- This is the fixed half of a small outrunner motor that turns a hanging camera gimbal. Heights run from its mounting face, along the motor's axis.
- Mounting: a 1.5 mm plate, through which four M2 × 4 screws come at x ±8, y ±10.25.
- Bearings: two, 10 mm outside and 3 mm wide. The shaft holds their outer ends at 1.8 and 9.8 mm.
- Stator: bore 12.04 mm, from 4.8 to 9.8 mm. Its windings hang down to 3.7 mm. The air gap outside it is only 0.3 mm.
- Rotating bell: 34.6 mm across, starting at 3.7 mm.
- Terminal board: 7.8 × 3 × 0.8 mm, its ends rounded to a 1.5 mm radius, long side along y, centred at x 12. Three winding tails reach it from inside. Its solder joints, 0.6 mm high, must stay below the mounting face.
- Load in a 10 g landing: 21 N pulling the shaft away from the mounting face, and up to 160 N mm of tilt.
- 3,000 a year.

With a 0.3 mm air gap, the bearings and the stator must share one axis. So I turn the part from 6061-T6 and cut both bearing seats and the stator's seat in one chucking.

The bearing seats are 9.996 mm, a light push fit. Between them a 2 mm wide rib narrows the bore to 9.2 mm. It stops both outer rings, and the 21 N pull ends on it. The bearings' centres are 5 mm apart, so the tilt puts 160 / 5 = 32 N on each.

Outside, a 12 mm tube leaves a 1 mm wall and carries the stator, which rests on a 13.2 mm shoulder at 4.8 mm.

The floor is 2.5 mm thick, just what the screws reach into, and stays 1.2 mm clear of the windings. The rim ends at 3.3 mm, 0.4 mm short of the bell.

The terminal pocket is milled 1.8 mm deep. Board and joints take 1.4 mm of that. A 0.5 mm ledge holds the board, and the opening inside the ledge lets the tails through.

The model, in CadQuery:

```python
"""Yaw motor base."""

import cadquery as cq

LEAD_IN = 0.3
EDGE_BREAK = 0.2
M2 = 2
RIM_W = 1.2
RIM_EDGE = 0.5
STACK_Z = 4.8
SEAT_TIGHT = 0.004  # the outer rings are pushed lightly into K6 seats with retaining compound
RIB_H, SHOULDER_H = 0.4, 0.6
LEAD_SLOT_L = 8
LEAD_SLOT_W = 3.2
LEAD_SLOT_DEPTH = 1.8
LEAD_LEDGE = 0.5
YAW_BASE_HOLES = (16, 20.5)

base_d, rim, floor = 34.6, 3.3, 2.5
tube, tube_top = 12, 9.8
bearing, bearing_w, bearing_z = 10, 3, 1.8
lead_r = 12

housing, rib, shoulder = bearing - SEAT_TIGHT, bearing - 2 * RIB_H, tube + 2 * SHOULDER_H


def turned(profile):
    """Revolves a closed profile of (diameter, z) about z."""
    return cq.Workplane("XZ").polyline([(d / 2, z) for d, z in profile]).close().revolve(360, (0, 0), (0, 1))


low, high = bearing_z + bearing_w, tube_top - bearing_w
base = turned([(housing + 2 * EDGE_BREAK, 0), (base_d - 2 * RIM_EDGE, 0), (base_d, RIM_EDGE), (base_d, rim), (shoulder, rim), (shoulder, STACK_Z), (tube, STACK_Z),
               (tube, tube_top - EDGE_BREAK), (tube - 2 * EDGE_BREAK, tube_top), (housing + 2 * EDGE_BREAK, tube_top), (housing, tube_top - EDGE_BREAK),
               (housing, high), (rib, high), (rib, low), (housing, low), (housing, EDGE_BREAK)])

# room for the coils' ends and their tails
base = base.cut(
    cq.Workplane("XY").workplane(offset=floor)
    .circle(base_d / 2 - RIM_W).circle(shoulder / 2).extrude(rim)
)

for inset, depth in ((0, LEAD_SLOT_DEPTH), (LEAD_LEDGE, rim)):  # the terminal board's pocket, and the way for the tails behind it
    base = base.cut(
        cq.Workplane("XY").center(lead_r, 0)
        .slot2D(LEAD_SLOT_L - 2 * inset, LEAD_SLOT_W - 2 * inset, 90).extrude(depth)
    )
base = (
    base.faces("<Z")
    .edges(cq.selectors.BoxSelector((lead_r - LEAD_SLOT_W, -LEAD_SLOT_L, -1), (lead_r + LEAD_SLOT_W, LEAD_SLOT_L, 1)))
    .chamfer(LEAD_IN)
)

base = base.cut(cq.Workplane("XY").rarray(*YAW_BASE_HOLES, 2, 2).circle(M2 / 2).extrude(STACK_Z))

result = base
```
